Between neighbouring legs of a machining centre's bed, low down on each side, runs a member that keeps the legs from being pushed apart or together when the gantry brakes.

Take the middle of the bay, 150 mm above the floor, as datum.
- Legs: steel tubes whose facing sides stand 1,385 mm apart. Their undersides are 35 mm below the datum, and their lower edges are rounded to a 20 mm radius.
- An 8 mm steel panel stands on the member's top, 30 mm above the datum, and is welded along it. The panel's middle lies 11 mm outward of the member's.
- On one side of the bed, arms for a cable tray are welded to the outer face.

The lengthwise force is at most 10 kN, either way, if the gantry runs into an end stop. Oil mist and chips reach it. Yearly need: 160.

A member that is pushed as well as pulled has to resist buckling over 1,385 mm. A flat bar 60 × 8 mm, taken as pinned and without the panel's help, gives way at about 2.8 kN. Rectangular tube 60 × 40 × 4 mm, laid flat, has I ≈ 163,000 mm⁴ about its weaker axis, and π²EI/L² is about 176 kN, so 10 kN is no concern. It also gives flat faces for the panel above and the tray arms beside it. The arms are 40 mm high and end 2 mm below the tube, so I ask their designer to weld them along both upright edges.

I choose S235 tube, sawn square to 1,385 mm and welded between the legs. Its top lies at the panel's lower edge, 30 mm above the datum, and its underside 10 mm below the datum. So the square ends meet the legs' flat sides over their whole height, and 5 mm of flat is left below them for the fillet weld. A tube 60 mm high would face the rounded edge over its lowest 15 mm, and the gap would grow to 6.8 mm at the underside, too wide for a plain fillet weld on a 4 mm wall. A leg with a rounder edge does no harm here: even a 30 mm radius leaves a gap of only 0.4 mm. Welding shuts both ends, so a 7 mm hole in the middle of the underside lets the hot air out; otherwise it would blow through the last of the weld. Paint follows after welding.

The model, in CadQuery:

```python
"""Tie tube."""

import cadquery as cq

LEG_W = 200
LEG_PITCH = 1585
BAY = LEG_PITCH - LEG_W
TIE = 60
TIE_H = 40  # keeps the ends above the legs' rounded edges
TIE_TOP = 30  # the panel's lower edge
TIE_WALL = 4


def hollow_section(w, h, wall, length):
    """Cold-formed tube to EN 10219."""
    bore = (
        cq.Workplane("XY")
        .box(length, w - 2 * wall, h - 2 * wall)
        .edges("|X")
        .fillet(wall)
    )
    return cq.Workplane("XY").box(length, w, h).edges("|X").fillet(2 * wall).cut(bore)


tube = hollow_section(TIE, TIE_H, TIE_WALL, BAY).translate((0, 0, TIE_TOP - TIE_H / 2))
vent = cq.Workplane("XY", origin=(0, 0, TIE_TOP - TIE_H)).circle(7 / 2).extrude(TIE_WALL)

result = tube.cut(vent)
```
